We need the cross rail at the hinge end of an easel box's lid. Take distances in from the lid's end face and up from its rim, which lies on the box when shut.

The lid's sides are 12 mm thick, 24 high and 320 over their outer faces. Their ends are cut away over the lowest 9 mm, for 12 mm of length. A 3 mm panel covers the frame. The lid turns on two 3.5 mm screws, 6 mm in and 16 up, which come through the sides and reach 14 mm beyond their inner faces. It opens to 105 degrees, and nothing may dip below the rim's plane on the way.

Parked on end, the case rests partly on two rubber bumpers, 12 mm across and 10 long, 120 mm either side of the centre and 16 up. They must stand 8 mm proud and take about 50 N each. At low slopes, lid, canvas and the stays that prop the lid put about 130 N on each screw. Yearly need: 4,000.

Beech, 12 x 24 x 320 mm, matches the lid's sides and holds the pivot screws. It is sawn, routed and drilled.

At each end the upper 15 mm is cut back by 12 mm, so a 9 mm tongue runs out under the side. The pivot screw, at 16 mm, therefore passes through the side and into the rail's end, and ties the corner as well as carrying the lid. Its pilot is 2.5 mm in diameter and 15 mm deep, because end grain splits easily.

A square lower corner would lie 17.1 mm from the pivot, which is only 16 mm above the rim, and would dig in by 1.1 mm as the lid opens. A bevel, 6 mm along the underside and 2 mm up the face, removes it.

The bumpers are glued into round seats 12.2 mm across and 2 mm deep. The seats locate them and leave the 8 mm that the parked case needs.

The model, in CadQuery:

```python
"""Lid foot rail."""

import cadquery as cq

SIDES = (-1, 1)
PILOT = {2.2: 1.6, 2.5: 1.8, 3: 2.1, 3.5: 2.5}  # by screw size
WIDTH = 320
WALL = 12
HALF, INNER = WIDTH / 2, WIDTH / 2 - WALL
LID_H, LID_LAP, LID_BEVEL = 24, 9, 2
PIVOT_X, PIVOT_Z = 6, 16
BUMPER_Y, BUMPER, BUMPER_SEAT = 120, (12, 10), 2  # on end, the case stands on two bumpers and its wheels

# the bevel clears the box as the lid swings
rail = (
    cq.Workplane("XZ")
    .polyline([(PIVOT_X, 0), (WALL, 0), (WALL, LID_H), (0, LID_H), (0, LID_BEVEL)])
    .close()
    .extrude(HALF, both=True)
)

rebates = (
    cq.Workplane("XY", origin=(WALL / 2, 0, LID_LAP))
    .rarray(1, INNER + HALF, 1, 2)
    .rect(WALL, WALL)
    .extrude(LID_H - LID_LAP)
)
rail = rail.cut(rebates)

for s in SIDES:
    pivot_hole = (
        cq.Workplane("XZ", origin=(PIVOT_X, s * INNER, PIVOT_Z))
        .circle(PILOT[3.5] / 2)
        .extrude(s * 15)
    )
    rail = rail.cut(pivot_hole)

bumper_seats = (
    cq.Workplane("YZ", origin=(0, 0, PIVOT_Z))
    .pushPoints([(s * BUMPER_Y, 0) for s in SIDES])
    .circle((BUMPER[0] + 0.2) / 2)
    .extrude(BUMPER_SEAT)
)

result = rail.cut(bumper_seats)
```
